This is the rain cover over the charging well of a garden robot. The owner opens it by hand, through about 80 degrees, before each charge. Datum: the shell's seat; x from the centre line, y from the hinge end toward the free end.

- Shell: two 4.5 mm holes through a 2.5 mm wall at (±11, 5), and a low locating peg, 4.6 mm across, at (0, 3.6).
- Frame round the well: begins at y = 14, ends at y = 49, 5 mm high. A recess 63 mm wide has its floor 2 mm above the seat.
- Well mouth in that floor: 52 x 22 mm, R3 corners, centred on (0, 31), walls narrowing 1 degree.
- A finger notch, 14 mm wide, at the frame's far edge. It opens into a drain groove in the shell, about as wide and 10 mm deep.
- Contact pins end 2.5 mm below the seat. A key rib for the charger's plug, on the well's hinge-side wall at x = 12.5, ends 2 mm below the seat.
- It must stay shut in rain and not get lost. 3,000 a year.

A rigid cover would need a hinge pin, a latch and a seal. In TPE one moulding is all three.

The hinge is a tongue about 1.8 mm thick that bends as a whole. It hangs on two barbed plugs: 4 mm shanks through the 4.5 mm holes, with 5.9 mm heads that squeeze through and open behind the wall. A shallow hole over the peg locates the tongue.

Under the cover a lip enters the well. It is 0.25 mm larger than the mouth in length and width, follows the wall's 1 degree, and tapers at its end to find its way in. It is hollow, with walls of 1.4 to 2 mm, so it gives when pushed home and then holds the flap shut.

The free end stands 2.5 mm past the frame, over the notch, where a finger can lift it.

The model, in CadQuery:

```python
"""Hatch flap. A soft lid: its tongue is the hinge and hangs on two barbed plugs; its lip grips the well."""

import math
import cadquery as cq

BOTH = (1, -1)
DRAFT = 1.0
WALL = 2.5
FRAME_FROM = 14
FRAME_TO = 49
FLAP_HALF, TONGUE_HALF, FLAP_Z, FLAP_TOP = 31, (19, 27), 2, 7
TONGUE_PEG_Y, TONGUE_PEG_D = 3.6, 4.6
TONGUE_PLUGS, PLUG_D, PLUG_HEAD_D, LIP_GRIP = [(s * 11, 5) for s in BOTH], 4, 5.9, 0.25
WELL_Y = 31
WELL_LENGTH = 52
WELL_WIDTH = 22


def tan(degrees):
    return math.tan(math.radians(degrees))


def pegs(points, d, z0, z1, draft):
    """Round bosses or holes in the open part: d across at z0, narrowing by the draft toward z1."""
    length = abs(z1 - z0)
    way = cq.Vector(0, 0, 1 if z1 > z0 else -1)
    peg = cq.Solid.makeCone(d / 2, d / 2 - length * tan(draft), length, cq.Vector(0, 0, z0), way)
    return cq.Workplane("XY").pushPoints(points).eachpoint(peg)


def plate(width, length, radius, x=0.0, y=0.0, z=0.0):
    """A rectangular sketch with round corners."""
    return cq.Sketch().rect(width, length).vertices().fillet(radius).moved(cq.Location(cq.Vector(x, y, z)))


corners = [
    (FLAP_HALF - 4, FRAME_FROM - 0.5),
    (FLAP_HALF, FRAME_FROM + 5),
    (FLAP_HALF - 1, FRAME_TO - 4),
    (FLAP_HALF - 12, FRAME_TO + 2.5),
]


def plan(less, z):
    points = corners + [(-x, y) for x, y in corners[::-1]]
    face = cq.Face.makeFromWires(cq.Wire.makePolygon([cq.Vector(x, y, z) for x, y in points], close=True))
    wire = face.fillet2D(5, face.Vertices()).outerWire()
    return wire.offset2D(-less)[0] if less else wire


lid = cq.Solid.makeLoft(
    [plan(0, FLAP_Z), plan(0.04, FLAP_Z + 1.6), plan(0.5, FLAP_TOP - 1.5), plan(2.5, FLAP_TOP)],
    True,
)

sides = list(zip(TONGUE_HALF, (-1, FRAME_FROM + 3)))
tongue = (
    cq.Workplane("YZ")
    .polyline([
        (0, 0),
        (FRAME_FROM - 5, 0),
        (FRAME_FROM - 3, FLAP_Z + 0.4),
        (FRAME_FROM + 2, FLAP_Z + 0.4),
        (FRAME_FROM + 2, FLAP_Z + 2.2),
        (FRAME_FROM - 4, FLAP_Z + 2.2),
        (FRAME_FROM - 6, 1.9),
        (0, 1.9),
    ])
    .close()
    .extrude(FLAP_HALF, both=True)
    .intersect(
        cq.Workplane("XY")
        .polyline(sides + [(-x, y) for x, y in sides[::-1]])
        .close()
        .extrude(FLAP_TOP, taper=DRAFT)
    )
)

lip = (
    cq.Workplane("XY")
    .placeSketch(*[
        plate(WELL_LENGTH + grow, WELL_WIDTH + grow, 3 + grow / 2, 0, WELL_Y, FLAP_Z - drop)
        for grow, drop in ((LIP_GRIP, 0), (LIP_GRIP - 0.07, 1.8), (-0.6, 3))
    ])
    .loft(ruled=True)
)
hollow = (
    cq.Workplane("XY", origin=(0, WELL_Y, FLAP_Z - 3))
    .placeSketch(plate(WELL_LENGTH - 3.4, WELL_WIDTH - 3.4, 2))
    .extrude(FLAP_TOP - FLAP_Z, taper=3)
)

flap = (
    cq.Workplane(obj=lid)
    .union(tongue)
    .cut(pegs([(0, TONGUE_PEG_Y)], TONGUE_PEG_D + 0.4, 0, 1, 3))
    .union(pegs(TONGUE_PLUGS, PLUG_D, 0, -WALL, DRAFT))
    .union(pegs(TONGUE_PLUGS, PLUG_HEAD_D, -WALL, -WALL - 4, 22))
    .union(lip)
    .cut(hollow)
)

result = flap
```
